Half of a small universal joint in a toy's wing drive. The same piece serves on both sides of the joint, so 20,000 a year.

From the joint's centre:
- A cross block 4.55 mm square sits in the middle. Your half holds one pair of its trunnions, 2.0 mm across and 6.0 mm over their ends; it swings 21 degrees each way on them.
- From behind comes a cross-shaped shaft, 4.8 mm across with 1.8 mm arms. Its shoulder stops 12.0 mm from the centre. Its split tip has two prongs 1.8 mm wide, with barbs 5.5 mm across that must catch 4.2 mm from the centre and end at 3.2 mm.

One of the two also slides lengthwise in a round 7.6 mm bore. A stalled motor pulls 26.5 N through the joint. Children push it together by hand, and it runs dry.

The bore fixes the outside: a round body of 7.4 mm. Acetal slides dry and lets the ears spring over the trunnions. It is injection moulded.

The fork is 4.8 mm wide and its floor lies 4.2 mm from the centre, where the barbs catch. The ears are 3.8 mm wide with 2.2 mm holes. Each trunnion engages 0.6 mm, so a stall gives 26.5 / (2 x 0.6 x 2) = 11 MPa of bearing pressure, which acetal stands.

Between the ears the 5.5 mm barbs could not open. Two lugs, 2.2 mm apart, therefore close the last 2.8 mm of the cross hole. The 1.8 mm prongs pass only with their barbs toward the fork's open sides; a quarter turn off, the shaft stops short and the child notices.

The body ends at 11.8 mm, 0.2 mm before the shoulder, so the barbs can go past the floor and spring out. Two slots 0.8 mm wide run 4.8 mm up from that end.

The part in CadQuery (millimetres):

```python
"""Yoke."""

import cadquery as cq

WIDE = 7.4
HOLE = 4.9
SINK = 6.2
AXLE, ARM = 4.8, 1.8
AXLE_TIP, LEAD_IN = 0.5, 0.3
ARM_SLOT, GRIP, GRIP_LONG = 1.84, 0.02, 2.4
YOKE_LONG, FORK_DEEP, FORK_GAP, EAR = 11.8, 4.2, 4.8, 3.8
YOKE_SLOT, YOKE_SLOT_LONG = 0.8, 4.8
YOKE_KEY = 2.2  # between two lugs in the cross hole: a split tip goes home only with its barbs clear of the ears
TRUNNION_HOLE = 2.2
ON_FLOOR = (True, True, False)


def cross(across, arm, corner):
    return (
        cq.Sketch()
        .rect(2 * across, arm)
        .rect(arm, 2 * across)
        .clean()
        .vertices(cq.selectors.BoxSelector((-arm, -arm, -1), (arm, arm, 1)))
        .fillet(corner)
        .reset()
        .push([cq.Location(cq.Vector(0, 0, 0), cq.Vector(0, 0, 1), 45)])
        .circle(across / 2, mode="i")
        .reset()
    )


def cross_hole(length, grip=GRIP_LONG + AXLE_TIP, arm=ARM_SLOT):
    """The room of a cross hole, from its mouth at z = 0 up. It narrows to its waist at the far end."""
    tips = [(HOLE / 2, 0), ((AXLE - GRIP) / 2, length - grip), ((AXLE - GRIP) / 2, length)]
    room = (
        cq.Workplane("XZ")
        .polyline([(0, 0), *tips, (0, length)])
        .close()
        .revolve(360, (0, 0, 0), (0, 1, 0))
        .rotate((0, 0, 0), (0, 0, 1), 45)
    )
    arms = cq.Workplane("XY").placeSketch(cross(2 * AXLE, arm, 0.32)).extrude(length)
    lead_in = (
        cq.Workplane("XY")
        .placeSketch(cross(AXLE + 2 * LEAD_IN, ARM + 2 * LEAD_IN, 0.1))
        .extrude(LEAD_IN + 0.1, taper=45)
    )
    return room.intersect(arms).union(lead_in)


lugs = (
    cq.Workplane("XY", origin=(0, 0, -FORK_DEEP))
    .circle(SINK / 2)
    .extrude(-(YOKE_LONG - FORK_DEEP - YOKE_SLOT_LONG))
    .cut(cq.Workplane("XY").box(YOKE_KEY, WIDE, 2 * YOKE_LONG))
)
keyed_hole = cross_hole(YOKE_LONG - FORK_DEEP).translate((0, 0, -YOKE_LONG)).cut(lugs)

# The joint's centre is the origin; the ears stand on x
yoke = (
    cq.Workplane("YZ")
    .moveTo(-WIDE, -YOKE_LONG)
    .lineTo(WIDE, -YOKE_LONG)
    .lineTo(WIDE, -FORK_DEEP)
    .lineTo(EAR / 2, -FORK_DEEP)
    .lineTo(EAR / 2, 0)
    .threePointArc((0, EAR / 2), (-EAR / 2, 0))
    .lineTo(-EAR / 2, -FORK_DEEP)
    .lineTo(-WIDE, -FORK_DEEP)
    .close()
    .moveTo(0, 0)
    .circle(TRUNNION_HOLE / 2)
    .extrude(WIDE, both=True)
    .intersect(cq.Workplane("XY").cylinder(3 * YOKE_LONG, WIDE / 2))
    .faces("<Z")
    .edges()
    .chamfer(LEAD_IN)
    .cut(cq.Workplane("XY", origin=(0, 0, -FORK_DEEP)).box(FORK_GAP, WIDE, YOKE_LONG, centered=ON_FLOOR))
    .cut(keyed_hole)
    .cut(cq.Workplane("XY", origin=(0, 0, -YOKE_LONG)).box(2 * WIDE, YOKE_SLOT, YOKE_SLOT_LONG, centered=ON_FLOOR))
)

result = yoke
```
